In the battery-fed inverter of a mobile X-ray unit, this part joins the minus terminals of two power modules and three capacitors.

- Five M5 terminals in one line and at one height. From the first module they lie at 0, 40, 120, 180 and 240 mm.
- 320 V, 18 A for up to 2 s at a time.
- Other live parts lie in parallel rows 23 mm to either side, and reach up to 8 mm toward this one from their centre lines. At least 5 mm of air must remain.
- A ring lug shares the terminal at 120 mm.
- Contacts must stay good for ten years in a closed cabinet.
- 100 a year.

All five terminals are level, so a flat strip does it, with no bends. I cut it by laser from 2 mm copper. At 100 a year a punching tool wouldn't pay.

The neighbouring rows set the width: 23 − 8 − 8 = 7 mm of air with a strip 16 mm wide. Its weakest section is at the holes, (16 − 5.5) × 2 = 21 mm², which carries 18 A at less than 1 A/mm². Heat is no concern; the width serves to give the screw heads and the lug a full seat.

The holes are 5.5 mm for M5, so small errors between modules and capacitors don't load the terminals. The strip runs on 10 mm past the first and last hole, and its corners are rounded by 3 mm. Tin plating keeps the contact faces from oxidising.

The model, in FreeCAD:

```python
"""Bus bar. The minus pole, from end to end. The first module's terminal is at x = -165, and the terminals' faces are z = 0."""

import FreeCAD as App
import Part
from FreeCAD import Vector

SINK_AT = (-145, 700)
IGBT_X, CAPACITOR_X = [SINK_AT[0] - 20, SINK_AT[0] + 20], [-45, 15, 75]
BAR_T = 2
CLEAR = {2.9: 3.2, 3: 3.4, 3.5: 3.9, 4: 4.5, 4.2: 4.6, 5: 5.5, 6: 6.6, 8: 9, 10: 11, 12: 13, 16: 17}

studs = IGBT_X + CAPACITOR_X

part = Part.makeBox(studs[-1] - studs[0] + 20, 16, BAR_T, Vector(studs[0] - 10, -8, 0))
corners = [e for e in part.Edges if e.BoundBox.ZLength > BAR_T / 2]
part = part.makeFillet(3, corners)
part = part.cut([Part.makeCylinder(CLEAR[5] / 2, BAR_T, Vector(x, 0, 0)) for x in studs])

result = part
Part.show(result)
```
